The cabinet doors of a serving counter hang on weld-on barrel hinges. A spacer is needed under every hinge half.

- The barrel is 10 mm across and each half is 24.5 mm long.
- The steel behind it lies 1.5 mm further back than the door's front face. The barrel's back must be level with that face.
- The hinge axis runs in the middle of an 8 mm gap between the door's edge and the fixed panel.
- The door can be set sideways by 1 mm each way, and must stay free to do so.
- A door weighs about 5 kg, and one hinge may carry it all.
- 320 a year.

The step to be filled is 1.5 mm, which is also the doors' sheet thickness. The pad is therefore laser-cut from the same DC01 sheet, out of space left between larger pieces, and needs no machining.

It is 6 mm wide. In the 8 mm gap that leaves 1 mm on either side, just the travel by which the door can be set. Its 24 mm length backs nearly the whole hinge half, which is welded to it in the two long grooves under the barrel, with beads that stay within the 6 mm. To the steel behind, the pad is welded across its two ends only: a bead along a long edge would stand in that 1 mm and keep the door from being set. Toward the other hinge half the pad ends level with the edge of the steel, which leaves no corner for a bead: there the seam is fused so deep that 1 mm of weld is left once it is dressed flush, as that half turns close by. With a throat of 1 mm the two ends have 12 mm², in which the 50 N of a door makes about 4 MPa. Its lever of 6.5 mm, from the hinge axis to the steel, adds 50 × 6.5 / 24 = 14 N at each end, or about 2 MPa. The door's middle hangs 184 mm from the axis and its hinges are 628 mm apart, so it also pulls each hinge sideways with 50 × 184 / 628 = 15 N. At the same lever that bends the two 6 mm beads, whose section modulus is 2 × 1 × 6² / 6 = 12 mm³, with 15 × 6.5 / 12 = 8 MPa. All three are little for mild steel, even together. The corners have a 1 mm radius. The pad is powder coated after welding, with the hinge's pin or bore masked.

The part in CadQuery (millimetres):

```python
"""Hinge pad."""

import cadquery as cq

PANEL_T = 1.5
HINGE_PAD = (6, 24)

result = cq.Workplane("XY").box(*HINGE_PAD, PANEL_T, centered=(True, True, False)).edges("|Z").fillet(1)
```
